This wall crosses a robot's chamber and carries its sideways axis. Heights from the deck, x from the centreline.

Front: two 15 mm rails, 456 long, centred on x 18, at heights 362.5 and 489.5; M3 every 40 mm, each against two 4 mm dowels within 0.05. A 7.5 kg head hangs 195 mm ahead.

Rear: a screw drive, axis at 426, thrust 300 N. It takes M5 screws at x -184 and 221, 39.5 above and below the axis, and 4 mm dowels at x -220 (height 426) and x 221 (398). Its bracket, 34 mm high, sweeps x -155 to 208 through the wall. Two switches sit at x -148 and 198, height 450, on M3 at 12 mm. Five cables up to 6 mm cross at x 205, height 631. A cover over them, on the front, takes two M4 screws from behind at x 232, heights 615 and 647. Two cable tie mounts sit in front on M4 at x 50 and 90, height 660, and an earth tag behind on M4 at x 170, height 580.

Slotted posts stand in front at x ±283.5; ceiling at 676, covers at x ±303.5. 20 a year.

Both rails and the screw drive meet in this one piece, so flatness and hole position matter more than strength: 7.5 kg at 195 mm is 14.3 N m, or 113 N on each of two rails 127 mm apart.

I take 10 mm 6061 precision plate, which is flat as bought, and cut the outline by laser. The thickness lets the 5.5 mm deep dowel holes stay blind, with 4.5 mm left behind them. All four rail dowel holes are reamed in one set-up, so the rails agree with each other whatever the M3 holes do.

The slot for the bracket is 38 mm high, 2 mm clear above and below. It runs from x -207 to 240, beyond the bracket's sweep at both ends. The cables get a slot of 38 x 28 mm. The plate is 675.5 mm high, 0.5 mm short of the ceiling, and six M8 screws hold it to the posts from behind. It is 606 mm wide, 0.5 mm short of the cover at each side: at 607 mm it would fill the space between the covers exactly, and its coat or a slightly wide cut would hold a cover off its post.

CAD program (FreeCAD, mm):

```python
"""Wall. Carries the X rails in front and the X drive behind; z is measured from the deck."""

import FreeCAD as App
import Part
from FreeCAD import Vector

Y = Vector(0, 1, 0)
SIDES = (-1, 1)
PITCH = {2.5: 0.45, 3: 0.5, 4: 0.7, 5: 0.8, 6: 1, 8: 1.25, 10: 1, 12: 1, 12.5: 1.27, 12.7: 1.27, 16: 1}
CORE = {3: 2.5, 4: 3.3, 5: 4.2, 6: 5, 8: 6.8, 10: 9, 12: 11, 12.5: 11.4, 12.7: 11.5}
CLEAR = {3: 3.4, 4: 4.5, 5: 5.5, 6: 6.6, 8: 9}
DOWEL_D = 4
DOWEL_HOLE = 5.5
WIDTH = 610
SKIN = 1.5  # sheet of all covers; the cut edges of covers and plates are broken 0.25 before they are coated
FRAME_PLAY = 0.5
DECK_Z = 900
EAVE_Z = 1578
CEILING_T = 2
CEILING_Z = EAVE_Z - CEILING_T
MID_Z = (DECK_Z + CEILING_Z) / 2
CHAMBER_H = CEILING_Z - DECK_Z
BAR = 40
FRAME_X = WIDTH / 2 - SKIN
POST_X = FRAME_X - BAR / 2
WALL_T = 10
WALL_SCREWS = [(s * POST_X, MID_Z + dz) for s in SIDES for dz in (-280, 0, 280)]
RAIL_W = 15
RAIL_PITCH = 40
RAIL_DOWEL_IN = 30
END_L = 14
TRAVERSE_EAR = 39.5
X_DRIVE_L = 390
X_DRIVE_FEET = [(s * TRAVERSE_EAR, -8) for s in SIDES]
X_DRIVE_END_FEET = [(s * TRAVERSE_EAR, END_L / 2) for s in SIDES]
X_DRIVE_PIN = (0, -44)
X_DRIVE_END_PIN = (28, END_L / 2)
SWITCH_W = 10
SWITCH_PITCH = 12
X_AXIS_Z, X_RAIL_GAP, X_RAIL_L, X_RAIL_MID = 1326, 127, 456, 18
X_RAIL_Z = [X_AXIS_Z + s * X_RAIL_GAP / 2 for s in SIDES]
X_SLOT_FROM, X_SLOT_TO, X_SLOT_H = -207, 240, 38
X_SHOULDER = -176
X_SWITCHES = [(x, X_AXIS_Z + X_SLOT_H / 2 + SWITCH_W / 2) for x in (-148, 198)]
HARNESS_X = 212
HARNESS_Z = 1531
HARNESS_SCREWS = [(20, s * 16) for s in SIDES]
LOOP_Z = 1560
WALL_MOUNTS = (50, 90)
WALL_EARTH = (170, 1480)


def rod(d, spots, way, length):
    return [Part.makeCylinder(d / 2, length, Vector(*spot), way) for spot in spots]


def slab(x0, x1, y0, y1, z0, z1):
    return Part.makeBox(x1 - x0, y1 - y0, z1 - z0, Vector(x0, y0, z0))


def dowelled(spots, way):
    """A blind, reamed H7 hole for half a dowel."""
    return rod(DOWEL_D, spots, way, DOWEL_HOLE)


def tapped(m, spots, way, depth, through=False):
    """A blind thread has its tap drill three pitches deeper."""
    holes = rod(m, spots, way, depth)
    if not through:
        holes += rod(CORE[m], spots, way, depth + 3 * PITCH[m])
    return holes


def slot(x, z, length, width, depth):
    r = width / 2
    a = length / 2 - r
    p1, p2 = Vector(x - a, 0, z - r), Vector(x + a, 0, z - r)
    p3, p4 = Vector(x + a, 0, z + r), Vector(x - a, 0, z + r)
    outline = Part.Wire([
        Part.LineSegment(p1, p2).toShape(),
        Part.Arc(p2, Vector(x + a + r, 0, z), p3).toShape(),
        Part.LineSegment(p3, p4).toShape(),
        Part.Arc(p4, Vector(x - a - r, 0, z), p1).toShape(),
    ])
    return Part.Face(outline).extrude(Y * depth)


def drive_screws(length, feet, end_feet):
    """(across, along) from the screw's shoulder, for both blocks."""
    return feet + [(across, length + along) for across, along in end_feet]


def drive_dowels(length, pin, end_pin):
    return [pin, (end_pin[0], length + end_pin[1])]


def rail_holes(length):
    count = int((length - 20) // RAIL_PITCH) + 1
    return [(k - (count - 1) / 2) * RAIL_PITCH for k in range(count)]


def rail_dowels(length):
    """(along, across) from the rail's middle."""
    return [(s * (length / 2 - RAIL_DOWEL_IN), -(RAIL_W + DOWEL_D) / 2) for s in SIDES]


def front(spots):
    return [(x, 0, z - DECK_Z) for x, z in spots]


X_RAIL_DOWELS = [(X_RAIL_MID + along, 0, z + across - DECK_Z) for z in X_RAIL_Z for along, across in rail_dowels(X_RAIL_L)]
X_DRIVE_SCREWS = drive_screws(X_DRIVE_L, X_DRIVE_FEET, X_DRIVE_END_FEET)
X_DRIVE_DOWELS = drive_dowels(X_DRIVE_L, X_DRIVE_PIN, X_DRIVE_END_PIN)

wall = slab(FRAME_PLAY - FRAME_X, FRAME_X - FRAME_PLAY, 0, WALL_T, 0, CHAMBER_H - FRAME_PLAY)  # clear of both side covers and the ceiling

x_slot_z = X_AXIS_Z - DECK_Z
x_slot = slab(X_SLOT_FROM, X_SLOT_TO, 0, WALL_T, x_slot_z - X_SLOT_H / 2, x_slot_z + X_SLOT_H / 2)
x_slot = x_slot.makeFillet(4, [e for e in x_slot.Edges if abs(e.Length - WALL_T) < 1e-6])

cuts = [x_slot]
cuts += rod(CLEAR[8], front(WALL_SCREWS), Y, WALL_T)
cuts += rod(CLEAR[5], front((X_SHOULDER + along, X_AXIS_Z + across) for across, along in X_DRIVE_SCREWS), Y, WALL_T)
cuts += dowelled([(X_SHOULDER + along, WALL_T, X_AXIS_Z - across - DECK_Z) for across, along in X_DRIVE_DOWELS], -Y)
cuts.append(slot(HARNESS_X - 7, HARNESS_Z - DECK_Z, 38, 28, WALL_T))
cuts += rod(CLEAR[4], front((HARNESS_X + x, HARNESS_Z + z) for x, z in HARNESS_SCREWS), Y, WALL_T)
cuts += tapped(3, front((X_RAIL_MID + x, z) for x in rail_holes(X_RAIL_L) for z in X_RAIL_Z), Y, WALL_T, through=True)
cuts += dowelled(X_RAIL_DOWELS, Y)
cuts += tapped(3, [(x + s * SWITCH_PITCH / 2, WALL_T, z - DECK_Z) for x, z in X_SWITCHES for s in SIDES], -Y, 6)
cuts += tapped(4, front((x, LOOP_Z) for x in WALL_MOUNTS), Y, WALL_T, through=True)
cuts += tapped(4, [(WALL_EARTH[0], WALL_T, WALL_EARTH[1] - DECK_Z)], -Y, WALL_T, through=True)

result = wall.cut(cuts)
Part.show(result)
```
